- One of a pair that hangs a film carriage on the end of a lift arm; 400 a year.
- Datum: wrist pin axis; x toward the carriage, z up.
- Joins an upright steel plate at x = 56.
- Holds a flanged bush, 28 mm outside, for the 25 mm wrist pin.
- Holds a 12 mm pin at (−19, 44), on which a levelling rod pulls.
- Works between the arm's walls, 64 mm apart. The bush's flange takes 1.5 mm on the outer side. The rod's 16 mm wide end lies in the middle.
- The arm swings from −25 to +72°. Its top wall ends 70 mm behind the pin, and fingers need 25 mm there.
- Worst load per lug: 1.6 kN at the rod's pin, about 3 kN at the wrist pin, and 100 N m into the plate.

The main forces lie in one plane, so a flat plate is enough. I take 10 mm S235, laser-cut, which gives the bush 10 mm of seat. With the outer face 30 mm from the middle, the bush's flange runs 0.5 mm clear of the arm's wall.

The outline widens to 90 mm at the carriage plate for the weld. There 100 N m on 13,500 mm³ is only 7 MPa. Round the rod's pin at least 8.6 mm of metal remains, and 1.6 kN tears at it with about 9 MPa.

The free corners are rounded to 14 and 22 mm. With the arm fully down, the upper one still stands about 33 mm from the arm's top wall.

Weld heat moves a lug slightly. So the bush's seat is bored, and the pin's hole reamed, through both lugs after welding.

The part in OpenSCAD (millimetres):

```openscad
// Wrist lug.

$fn = 96;

PIN_D = 12;
ARM_LOW = -25;
ARM_HIGH = 72;
WRIST_BUSH = 28;
LINK_R = 48;
LINK_ANGLE = 90 + (ARM_LOW + ARM_HIGH) / 2;
LINK_PIN = polar(LINK_R, LINK_ANGLE);
LUG_T = 10;
WRIST_REACH = 56;

eps = 0.01;

function polar(r, angle, about = [0, 0]) = about + r * [cos(angle), sin(angle)];

function unit(v) = v / norm(v);

// Arc points that round the convex corner p of a counterclockwise outline.
function rounded(before, p, after, r) =
    let (
        a = unit(before - p),
        b = unit(after - p),
        half = acos(a * b) / 2,
        centre = p + unit(a + b) * r / sin(half),
        spoke = p + a * r / tan(half) - centre,
        start = atan2(spoke[1], spoke[0]),
        sweep = 180 - 2 * half,
        steps = ceil($fn * sweep / 360)
    )
    [for (i = [0 : steps]) polar(r, start + sweep * i / steps, centre)];

// A polygon of corners [x, y] or [x, y, radius].
module outline(corners) {
    n = len(corners);
    spots = [for (c = corners) [c[0], c[1]]];
    polygon([
        for (k = [0 : n - 1])
            each len(corners[k]) < 3
                ? [spots[k]]
                : rounded(spots[(k + n - 1) % n], spots[k], spots[(k + 1) % n], corners[k][2])
    ]);
}

module bore(spot, diameter) {
    translate([spot[0], spot[1], 0])
        cylinder(d = diameter, h = LUG_T + 2 * eps, center = true);
}

module lug() {
    rotate([90, 0, 0])
        difference() {
            linear_extrude(height = LUG_T, center = true)
                outline([[WRIST_REACH, -48], [WRIST_REACH, 42], [-37, 63, 14], [-27, -28, 22]]);
            bore([0, 0], WRIST_BUSH);
            bore(LINK_PIN, PIN_D);
        }
}

lug();
```
